A glue valve has to sit on a robot's tool flange, and come back to the same place each time it is changed.

Datum: the flange's axis on its front face; y across, z up.

- The flange is to ISO 9409-1-125: M10 threads every 30° on a 125 mm circle, except at y = 62.5, z = 0, where a 10 mm dowel stands 10 mm out.
- A ring centres the mount in the flange's bore, which is 80 mm in diameter and 8 mm deep. The ring is pressed 4 mm deep into the mount's back and slides 7.5 mm into the flange.
- The valve has a flat back, 66 mm wide. Four M6 x 45 screws go through its 36 mm depth, at y = ±22, z = −26 and 2.
- Valve and mixer weigh about 1.5 kg. The nozzle hangs 362 mm below the axis and may be knocked with 100 N.
- Adhesive and solvent get on it.
- 1,000 a year.

Both faces are flat and parallel, so this is a plate: 6061, 14 mm thick, milled, tumbled and anodised so that adhesive can be wiped off.

Ring and dowel locate it, and the screws only clamp. The back has an 80 mm seat, 4 mm deep, for the ring, and a reamed 10 mm hole for the dowel. That leaves 10 mm of plate behind the seat, where all four M6 threads lie; the valve's screws reach 9 mm into them.

A knock of 100 N at the nozzle makes 36 N m. Four M10 screws take it easily, so I use only the flange's holes at 30° above and below the horizontal, on both sides. They stand 62 mm apart in height, clear of the valve's sides. Their heads are sunk 8 mm, and M10 x 20 screws then get 14 mm of thread. The outline follows the screws, 152 x 92 mm with slanted, rounded corners.

The model, in build123d:

```python
"""Valve bracket. The brief's y and z are x and y here; z points out of the flange, whose front face is z = 0."""

import math
from typing import NamedTuple
from build123d import *

X, Y, Z = Vector(1, 0, 0), Vector(0, 1, 0), Vector(0, 0, 1)
STOCK = 4  # left on a cast face that is machined
LEAD_IN = 0.8
PITCH = {3: 0.5, 4: 0.7, 5: 0.8, 6: 1, 8: 1.25, 10: 1.5, 12: 1.75, 16: 2, 20: 2.5, 24: 3}
CLEAR = {3: 3.4, 4: 4.5, 5: 5.5, 6: 6.6, 8: 9, 10: 11, 12: 13.5, 16: 17.5, 24: 26}
COUNTERBORE = {5: 10, 6: 11, 8: 14.5, 10: 17.5, 12: 20, 16: 26}
CENTRE = ((0, 0),)
TOOL_CIRCLE = 125
TOOL_BORE = 80
BRACKET_T = 14


def on(origin, normal):
    """A work plane that looks along normal."""
    normal = Vector(normal)
    return Plane(origin, Y if abs(normal.X) > 0.5 else X, normal)


def level(z, x=0, y=0):
    return on((x, y, z), Z)


def polar(r, angle):
    return (r * math.cos(math.radians(angle)), r * math.sin(math.radians(angle)))


def ring(count, circle, start=None):
    """Points on a pitch circle, half a step off the x axis unless start is given."""
    return [polar(circle / 2, (180 / count if start is None else start) + 360 * k / count) for k in range(count)]


def mirrored(half):
    """A whole outline from its half over the x axis."""
    return [*((x, -y) for x, y in half), *((x, y) for x, y in reversed(half) if y)]


def outline(points, radius=0):
    """A closed polygon; a point's third number, or radius, rounds its corner."""
    with BuildSketch() as sketch:
        Polygon(*[p[:2] for p in points], align=None)
        for p in points:
            if r := p[2] if len(p) > 2 else radius:
                fillet(sketch.vertices().sort_by_distance((p[0], p[1], 0))[0], r)
    return sketch.sketch


def slot_outline(path, width):
    with BuildSketch() as sketch:
        for a, b in zip(path, path[1:]):
            run = Vector(b) - Vector(a)
            with Locations(Vector(a) + run / 2):
                SlotCenterToCenter(run.length, width, rotation=math.degrees(math.atan2(run.Y, run.X)))
    return sketch.sketch


def prism(sketch, plane, height, mode=Mode.ADD):
    extrude(plane * sketch, height, dir=plane.z_dir, mode=mode)


def spun(profile, plane=Plane.XY, mode=Mode.ADD):
    """Revolves a profile of (radius, height) about the plane's normal."""
    revolve(plane.location * (Plane.XZ * outline(profile)), Axis(plane.origin, plane.z_dir), mode=mode)


def drum(d, z0, z1, plane=Plane.XY, mode=Mode.ADD, bore=0):
    spun([(bore / 2, z0), (d / 2, z0), (d / 2, z1), (bore / 2, z1)], plane, mode)


class Cut(NamedTuple):
    """A machined feature at points of a plane: from rise over the plane to depth under it."""
    kind: str
    plane: Plane
    points: tuple
    d: float
    depth: float
    rise: float = 0
    inner: float = 0  # what is open before the cut
    pitch: float = 0

    @property
    def core_d(self):
        return round(self.d - self.pitch + 0.01, 1)

    @property
    def core_depth(self):
        return self.depth + 3 * self.pitch


def seat(plane, d, depth, inner=0, points=CENTRE):
    """An H7 bore with a lead-in."""
    return Cut("seat", plane, points, d, depth, 0, inner)


def drilled(plane, points, d, depth, rise=0):
    return Cut("drill", plane, points, d, depth, rise)


def reamed(plane, points, d, depth):
    return Cut("ream", plane, points, d, depth)


def tapped(plane, points, d, depth, pitch=0, rise=0):
    return Cut("tap", plane, points, d, depth, rise, 0, pitch or PITCH[d])


def sunk(plane, points, d, rise):
    """A counterbore or spot face with its floor on the plane."""
    return Cut("sink", plane, points, d, 0, rise)


def cutter(cut):
    """What one feature takes away, about its plane's origin."""
    r, top, floor = cut.d / 2, cut.rise, -cut.depth
    point = lambda radius, z: [(radius, z), (0, z - radius / math.tan(math.radians(59)))]
    with BuildPart() as tool:
        if cut.kind in ("slot", "skim"):
            prism(slot_outline(cut.points, cut.d), level(floor), top - floor)
        elif cut.kind == "vee":
            (a, b), half = map(Vector, cut.points), top - floor
            prism(outline([(0, floor), (half, top), (-half, top)]), Plane(a, Z.cross(b - a), b - a), (b - a).length)
            for tip in (a, b):
                spun([(0, floor), (half, top), (0, top)], Plane(tip, Z.cross(b - a), Z))
        elif cut.kind in ("drill", "jig"):
            spun([(0, top), (r, top), *point(r, floor)])
        elif cut.kind == "tap":
            spun([(0, top), (r, top), (r, floor), (cut.core_d / 2, floor), *point(cut.core_d / 2, -cut.core_depth)])
        elif cut.kind == "ream":
            spun([(0, top), (r, top), (r, floor), (r - 0.1, floor), *point(r - 0.1, floor - 2)])
        elif cut.kind == "rim":
            drum(cut.d + 40, floor, top + STOCK + 1, bore=cut.d)
        elif cut.kind == "seat":
            spun([(0, 0), (r + LEAD_IN, 0), (r, -LEAD_IN), (r, floor), (0, floor)])
        else:
            drum(cut.d, floor, top)
    return tool.part


def machine(cuts):
    """Takes the features from the part that is being built."""
    tools = []
    for cut in cuts:
        tool = cutter(cut)
        tools += [tool.moved(cut.plane.location * Pos(*p)) for p in (CENTRE if cut.kind in ("slot", "skim", "vee") else cut.points)]
    if tools:
        add(tools, mode=Mode.SUBTRACT)


TOOL_HOLES = ring(12, TOOL_CIRCLE, 0)
BRACKET_SCREWS, VALVE_SCREWS = [TOOL_HOLES[k] for k in (1, 5, 7, 11)], [(s * 22, z) for s in (1, -1) for z in (-26, 2)]
BRACKET_CUTS = [drilled(level(BRACKET_T), BRACKET_SCREWS, CLEAR[10], BRACKET_T + 1), sunk(level(BRACKET_T - 8), BRACKET_SCREWS, COUNTERBORE[10], 8),
                reamed(level(BRACKET_T), TOOL_HOLES[:1], 10, BRACKET_T + 1), tapped(level(BRACKET_T), VALVE_SCREWS, 6, BRACKET_T + 2), seat(on((0, 0, 0), -Z), TOOL_BORE, 4)]


def bracket_outline():
    return outline(mirrored([(-76, 16), (-62, 46), (62, 46), (76, 16)]), 8)


with BuildPart() as bracket:
    prism(bracket_outline(), Plane.XY, BRACKET_T)
    machine(BRACKET_CUTS)

result = bracket.part
```
